Each robot has two of these trays, 1,000 a year, which close the front and the back of its trunk frame and carry the electronics. The tray's inner face (z 0) lies on the edges of two 8 mm side plates, centred on x ±88, with M4 threads at y ±40. On its outer face sits a computer of 104 × 78 mm, 0.4 kg with its fan, centred at y −8; its M3 threads are 6 mm deep, 45 mm to each side and 32 mm above and below its centre. On the inner face hangs a unit of up to 190 g, by two M3 screws at x ±28, y 14 that reach 3 mm past its ears and must not touch the computer. Leads from the computer's ends have to pass inward. Walking shakes it all at up to 3 g.

A flat plate meets all these faces, so I cut it by laser from 5052 sheet and only tap two holes. The load is about 0.6 kg × 3 g = 18 N, which hardly matters. The thread for the inner unit sets the thickness: 3.42 mm sheet holds the screws' full 3 mm, six pitches, and still ends short of the computer. The computer's own M3×8 screws then reach 4.6 mm into its 6 mm threads.

The plate is 190 × 100 mm, which covers the side plates and leaves 7 mm from the M4 holes' centres to the edge. Two windows, 22 × 80 mm, lie between the computer's ends and the side plates. The leads pass through them by the shortest way. All corners have a 6 mm radius.

The model, in CadQuery:

```python
"""Computer tray."""

import cadquery as cq

BOTH = (1, -1)
CLEAR = {2: 2.4, 2.5: 2.9, 3: 3.4, 4: 4.5, 5: 5.5, 6: 6.6}
SIDE_IN = 84
SIDE_OUT = 92
SIDE_MID = (SIDE_IN + SIDE_OUT) / 2
TRAY = 3.42
TRAY_HALF = 50
TRAY_SCREW_Z = 40
UNIT_SCREWS = [(-28, 14), (28, 14)]
COMPUTER_DROP = 8
COMPUTER_SCREWS = [(x, z) for x in (-45, 45) for z in (-32, 32)]

plate = (
    cq.Workplane("XY")
    .rect(2 * (SIDE_OUT + 3), 2 * TRAY_HALF)
    .extrude(TRAY)
    .edges("|Z")
    .fillet(6)
)

pockets = (
    cq.Workplane("XY")
    .pushPoints([(s * (56 + 78) / 2, 0) for s in BOTH])
    .rect(78 - 56, 80)
    .extrude(TRAY)
    .edges("|Z")
    .fillet(6)
)

result = (
    plate.cut(pockets)
    .faces(">Z")
    .workplane(origin=(0, 0, 0))
    .pushPoints([(s * SIDE_MID, v) for s in BOTH for v in (-TRAY_SCREW_Z, TRAY_SCREW_Z)])
    .hole(CLEAR[4])
    .pushPoints([(u, v - COMPUTER_DROP) for u, v in COMPUTER_SCREWS])
    .hole(CLEAR[3])
    .pushPoints(UNIT_SCREWS)
    .hole(3)
)
```
